Background: an ROV drives itself with small ducted thrusters. Some turn the opposite way to balance torque, and this is the left-handed propeller for those.

What it must do:
- Give 22 N at 2800 rpm from 0.2 N m, and stand 28 N and 0.3 N m for seconds.
- Turn anticlockwise seen from the outlet when driving ahead; also run in reverse.
- Run in a duct of 80 mm bore and 36 mm length.
- Mount on a flooded outrunner whose bell is 28 mm in diameter. The bell's end face lies 12 mm downstream of the duct's middle. It has an M6 stud 11 mm long, for a lock nut, and six 3.4 mm windows on a 9 mm radius.
- Survive fresh, chlorinated water.

Six a year are needed.

Twisted blades at six a year point to printing in nylon powder. PA12 is tough enough for knocks and needs no tool.

The diameter is 78, which leaves 1 mm to the duct. Through the annulus round the hub, 22 N needs a jet of about 2.3 m/s. A pitch of 70 advances 3.3 m/s at 2800 rpm, which leaves about 30% for slip. Three blades widen from about 20 mm chord at the hub to 30 at 31 mm radius, and thin from about 2.8 to 1.5 mm. Their section is a symmetrical lens, so it also works in reverse. Both edges are rounded at 1 mm thickness, because the powder doesn't form knife edges.

The hub slips over the bell, and the nut clamps its 3 mm web. Two 3 mm pegs enter the bell's windows. At 0.3 N m each carries 17 N, or 2.4 MPa in shear, so the drive doesn't rely on friction.

The model, in CadQuery:

```python
"""Left propeller."""

import math
import cadquery as cq

DUCT_L = 36
MOTOR_SEAT = -13
BELL_D = 28
BELL_H = 25
STUD_D = 6
DRIVE_PEG_R, DRIVE_PEG_D = 9, 3
PROP_D, PROP_PITCH, PROP_HUB_D, PROP_HUB_L, PROP_WEB, BLADES = 78, 70, 33, 19, 3, 3
BLADE_ROWS = ((13, 18, 3), (22, 25, 2.4), (31, 30, 1.9), (40, 26, 1.5))  # radius, chord, thickness
BLADE_Z, BLADE_EDGE_R = 4, 0.5  # both edges are 1 thick, as nylon powder forms 0.8 at least


def blade_section(r, chord, thick):
    """A lens of two arcs that run into round edges."""
    reach = chord / 2 - BLADE_EDGE_R
    face_r = (reach ** 2 + thick ** 2 / 4 - BLADE_EDGE_R ** 2) / (thick - 2 * BLADE_EDGE_R)
    angle = math.acos(reach / (face_r - BLADE_EDGE_R))
    x, y = reach + BLADE_EDGE_R * math.cos(angle), BLADE_EDGE_R * math.sin(angle)
    pitch = math.atan(PROP_PITCH / (2 * math.pi * r))
    plane = cq.Plane(origin=(r, 0, BLADE_Z), xDir=(0, math.cos(pitch), -math.sin(pitch)), normal=(1, 0, 0))
    return (
        cq.Workplane(plane)
        .moveTo(x, y)
        .threePointArc((0, thick / 2), (-x, y))
        .threePointArc((-chord / 2, 0), (-x, -y))
        .threePointArc((0, -thick / 2), (x, -y))
        .threePointArc((chord / 2, 0), (x, y))
        .close()
        .val()
    )


seat = MOTOR_SEAT + BELL_H
foot = seat + PROP_WEB - PROP_HUB_L

blade = cq.Workplane(obj=cq.Solid.makeLoft([blade_section(*row) for row in BLADE_ROWS]))
blade = blade.intersect(cq.Workplane("XY").cylinder(DUCT_L, PROP_D / 2))

prop = (
    cq.Workplane("XY", origin=(0, 0, foot))
    .circle(PROP_HUB_D / 2)
    .extrude(PROP_HUB_L)
    .faces(">Z")
    .edges()
    .chamfer(2)
)
for i in range(BLADES):
    prop = prop.union(blade.rotate((0, 0, 0), (0, 0, 1), i * 360 / BLADES))

at_seat = cq.Workplane("XY", origin=(0, 0, seat))
prop = prop.cut(at_seat.circle((BELL_D + 0.5) / 2).extrude(-PROP_HUB_L))
prop = prop.cut(
    cq.Workplane("XY", origin=(0, 0, seat)).circle((STUD_D + 0.3) / 2).extrude(PROP_WEB)
)
pegs = (
    cq.Workplane("XY", origin=(0, 0, seat))
    .pushPoints([(-DRIVE_PEG_R, 0), (DRIVE_PEG_R, 0)])
    .circle(DRIVE_PEG_D / 2)
    .extrude(-2)
)

result = prop.union(pegs)
```
